- One of two hinged blades of a drone's rotor that turns anticlockwise, seen from above.
- Datum: the blade's pivot, on top of the motor's bell. The pivot is 4.5 mm from the shaft, the other blade's pivot opposite.
- Pivot screw: shoulder 2.6 mm across and 4.0 mm long, head 3.7 mm across and 1.0 mm high. The blade must swing freely, also when damp, and fold beside its partner.
- Thrust: 1.2 N for the pair at 15,000 rpm; 0.58 N at 10,500 rpm in hover, where efficiency matters most.
- Room: the next rotor, of equal size, has its shaft 115 mm away. The drone's body, level with the blades, comes within 55.4 mm of this rotor's shaft. An arm passes 3.0 mm below the bell's top and must not be touched by a resting blade.
- It will hit grass and branches, and owners replace it. Two of the drone's four rotors turn clockwise; their blades are this one's mirror image and fit the same pivots.
- 400,000 a year.

A blade that strikes branches should bend before it breaks, so I use plain nylon, injection moulded. Nylon swells when damp. The hub therefore has 0.2 mm of end play under the screw's head and 0.1 mm on the shoulder's diameter. That lets a resting tip droop by 0.1 / 3.8 x 49 = 1.3 mm, which still clears the arm.

The tip lies 49 mm from the pivot, so the rotor is 107 mm across and leaves 8 mm to its neighbour. The body is closer: 55.4 - 53.5 = 1.9 mm from the tip, so the blade can't grow into those 8 mm. The pitch falls from about 20 degrees at 17 mm to 9 at the tip, and the chord is widest at 17 to 23 mm. Thickness falls from 1.4 to 0.45 mm, which is as thin as I trust the mould to fill.

With about 0.45 g centred 22 mm from the shaft, the pull at 15,000 rpm is 0.00045 x 1,571² x 0.022 = 24 N. Over some 7 mm² at the root that is about 3 MPa.

Without a mark, nothing tells the blade from its mirror image, and one on the wrong rotor pushes down and tips the drone over at take-off. It therefore has a letter B on its upper face, 10 mm from the pivot, 3 mm high and raised by 0.15 mm. I ask the designer of the mirror image for an A in the same place, and the arms' designer for the matching letter on top of each arm, by the motor: 3 mm high, and sunk by 0.2 mm so that it takes no room from a resting blade.

The model, in CadQuery:

```python
"""Blade B."""

import math
import cadquery as cq

DRAFT = 1.0


def lean(height, draft=DRAFT):
    return abs(height) * math.tan(math.radians(draft))


HUB_D = 5.8
HUB_H = 4.95
HUB_WELL_H = 1.15
HUB_STEP, HUB_NECK_D = 3.2, 5.1  # above the blade's root the hub steps in to a neck round the screw's head
HUB_PLAY = 0.05  # under the hub and round the screw's shoulder: a resting tip droops 1.3 mm, and a rear one stays 1 above its arm
SHOULDER_D = 2.6
BLADE_HEAD_D = 3.7
BLADE_ROWS = [  # station, leading edge (y, z), trailing edge (y, z), thickness
    (0.5, -2.2, 2.9, 2.2, 2.6, 1.4), (4, -3.4, 3.6, 3.3, 2.4, 1.3), (8, -4.5, 4.7, 5.3, 1.5, 1.1), (12, -5, 5.2, 6.8, 0.6, 0.95), (17, -5, 4.8, 7.7, 0.1, 0.8), (23, -4.8, 3.9, 7.9, -0.2, 0.7),
    (30, -4.4, 2.8, 7.4, -0.3, 0.6), (37, -3.8, 1.8, 6.2, -0.4, 0.55), (43, -3.1, 1, 4.5, -0.4, 0.5), (47, -2.5, 0.5, 3, -0.4, 0.47), (49, -2.2, 0.3, 2.1, -0.4, 0.45),
]
BLADE_RAKE = 8  # the tip is cut straight, and slants back to its trailing corner
BLADE_CAMBER = 0.045  # as a share of the chord
BLADE_EDGE = 0.45  # tip and trailing edge are the thinnest that plain nylon fills
AIRFOIL = [(0, 0, 0), (0, 0, 1.4), (0.35, 1.75, 1.25), (0.75, 1.1, 0.8)]  # control points from the round nose back: shares of chord, camber and thickness
LETTER_X, LETTER_W, LETTER_H, LETTER_STROKE, LETTER_RISE = 10, 2, 3, 0.4, 0.15  # tells the blade from its mirror image


def blade_section(x, lead_y, lead_z, trail_y, trail_z, thick):
    """An airfoil; gives its upper and its lower line, from the leading edge back."""
    chord = trail_y - lead_y
    camber = BLADE_CAMBER * chord * min(x / 14, 1)
    slant = math.hypot(chord, lead_z - trail_z) / chord
    points = AIRFOIL + [(1, 0, BLADE_EDGE / thick)]
    line = lambda s: [cq.Vector(x, lead_y + chord * t, lead_z + (trail_z - lead_z) * t + camber * c + s * slant * thick * f / 2) for t, c, f in points]
    return line(1), line(-1)


def clockwise_blade():
    drum, neck, top, root_z = HUB_D / 2, HUB_NECK_D / 2, HUB_PLAY + HUB_H, BLADE_ROWS[0][2]
    tip_x, tip_y = BLADE_ROWS[-1][0] - 0.1, BLADE_ROWS[-1][3]
    wires = []
    for row in BLADE_ROWS:
        upper, lower = blade_section(*row)
        wires.append(cq.Wire.assembleEdges([cq.Edge.makeBezier(upper), cq.Edge.makeLine(upper[-1], lower[-1]), cq.Edge.makeBezier(lower[::-1])]))
    hub = (
        cq.Workplane("XZ")
        .polyline([(0, HUB_PLAY), (drum - lean(root_z), HUB_PLAY), (drum, root_z), (drum - lean(HUB_STEP - root_z), HUB_STEP), (neck + lean(top - HUB_STEP), HUB_STEP), (neck, top), (0, top)])
        .close()
        .revolve(360, (0, 0, 0), (0, 1, 0))
        .faces(">Z").edges().fillet(0.3)
    )
    rake = math.radians(-BLADE_RAKE)
    beyond_tip = (
        cq.Workplane(cq.Plane(origin=(tip_x, tip_y, 0), xDir=(0, 0, 1), normal=(math.cos(rake), math.sin(rake), 0)))
        .rect(40, 40)
        .extrude(10)
    )
    return (
        hub.union(cq.Workplane(obj=cq.Solid.makeLoft(wires)))
        .cut(beyond_tip)
        .copyWorkplane(cq.Workplane("XY", origin=(0, 0, top)))
        .cboreHole(SHOULDER_D + 2 * HUB_PLAY, BLADE_HEAD_D + 0.2, HUB_WELL_H)
    )


def letter_b():
    """The letter B, upright along y, as a post that runs up through the blade."""
    a, b, h, s = LETTER_X - LETTER_W / 2, LETTER_X + LETTER_W / 2, LETTER_H / 2, LETTER_STROKE
    post = (
        cq.Workplane("XY")
        .polyline([(a, -h), (b, -h), (b, -s / 2), (b - s / 2, 0), (b, s / 2), (b, h), (a, h)])
        .close()
        .extrude(2 * HUB_H)
        .edges("|Z").edges(">Y or <Y").edges(">X").fillet(0.5)
    )
    for y in (-(h - s / 2) / 2, (h - s / 2) / 2):
        eye = (
            cq.Workplane("XY")
            .center(LETTER_X, y)
            .rect(LETTER_W - 2 * s, h - 1.5 * s)
            .extrude(2 * HUB_H)
            .edges("|Z").edges(">X").fillet(0.3)
        )
        post = post.cut(eye)
    return post


blade = clockwise_blade().mirror("XZ")
letter = letter_b().intersect(blade.translate((0, 0, LETTER_RISE)))  # follows the upper face, and leaves the mould along z

result = blade.union(letter)
```
